- Guides the sliding inner boom of an underwater grabber; one pad lies on each inner wall of the outer boom.
- The outer boom is 88 mm square inside, the inner boom 70 mm square outside. Both are of hard-anodised aluminium.
- Each wall has two round pockets, 28 mm across and 5.5 mm deep, 215 mm apart along the boom. The rear pocket is the datum; the wall runs from 150 mm behind it to 265 mm ahead.
- Pads go in from the boom's open front end, before the inner boom.
- Motion: 300 mm at 100 mm/s. When extended, the inner boom's tail is 110 mm ahead of the datum.
- Load: 1.6 kN m of bending between the booms when extended.
- Sea water and sand, without grease.
- 48 a year.

Acetal slides on anodised aluminium without grease and hardly swells in water. The gap to each wall is 9 mm, so the pad is 8.75 mm thick and leaves 0.25 mm of play.

Screw heads could score the inner boom. Two pegs milled in one piece with the pad hold it instead: 27.7 mm across and 5 mm high, in the 28 mm pockets. Once the inner boom is in, the pad can't lift out.

It is 300 mm long and 56 mm wide, and reaches 260 mm ahead of the datum, almost to the boom's mouth. Extended, the inner boom still bears on the last 150 mm. The bending becomes two forces about 100 mm apart, 16 kN each, with a peak of 2 × 16,000 / (75 × 56) = 7.6 MPa. Acetal carries that easily. The pads are milled from a block.

CAD program (build123d, mm):

```python
"""Wear pad. Held in the boom by its two pegs

x runs forward along the boom, and the datum, the rear pocket, is at x = 240. The boom's wall is at z = 0; the pegs point up into it.
"""

import math
from build123d import *

BOOM = 88
SLIDER = 70
WEAR_PAD_U, WEAR_PAD_PEGS, WEAR_PEG = (200, 500), (240, 455), (28, 5)
Z = Vector(0, 0, 1)


def face_of(bends, on):
    """A face from (start, middle, end) at each corner, with straight lines between the corners."""
    edges = []
    for (a, m, b), following in zip(bends, bends[1:] + bends[:1]):
        if (a - b).length > 1e-6:
            edges.append(Edge.make_three_point_arc(a, m, b))
        if (b - following[0]).length > 1e-6:
            edges.append(Edge.make_line(b, following[0]))
    return on * Face(Wire(edges))


def outline(corners, on=Plane.XY):
    """A sketch through corners (x, y) or (x, y, radius)."""
    points, bends = [Vector(c[0], c[1]) for c in corners], []
    for k, corner in enumerate(corners):
        p, radius = points[k], corner[2] if len(corner) > 2 else 0
        back, ahead = (points[k - 1] - p).normalized(), (points[(k + 1) % len(points)] - p).normalized()
        half = math.radians(back.get_angle(ahead)) / 2
        middle = p + (back + ahead).normalized() * (radius / math.sin(half) - radius) if radius else p
        bends.append((p + back * (radius / math.tan(half)), middle, p + ahead * (radius / math.tan(half))))
    return face_of(bends, on)


def oblong(x, y, radius=0, on=Plane.XY):
    return outline([(x[0], y[0], radius), (x[1], y[0], radius), (x[1], y[1], radius), (x[0], y[1], radius)], on)


def block(x, y, z, radius=0, mode=Mode.ADD):
    extrude(oblong(x, y, radius, Plane.XY.offset(z[0])), z[1] - z[0], Z, mode=mode)


def boss(d, starts, way, length, mode=Mode.ADD):
    """Round bosses, or with Mode.SUBTRACT round holes."""
    add([Solid.make_cylinder(d / 2, length, Plane(start, z_dir=way)) for start in starts], mode=mode)


def both(size):
    return -size / 2, size / 2


with BuildPart() as pad:
    block(WEAR_PAD_U, both(56), ((SLIDER - BOOM) / 2 + 0.25, 0), 5)
    boss(WEAR_PEG[0] - 0.3, [(u, 0, 0) for u in WEAR_PAD_PEGS], Z, WEAR_PEG[1])

result = pad.part
```
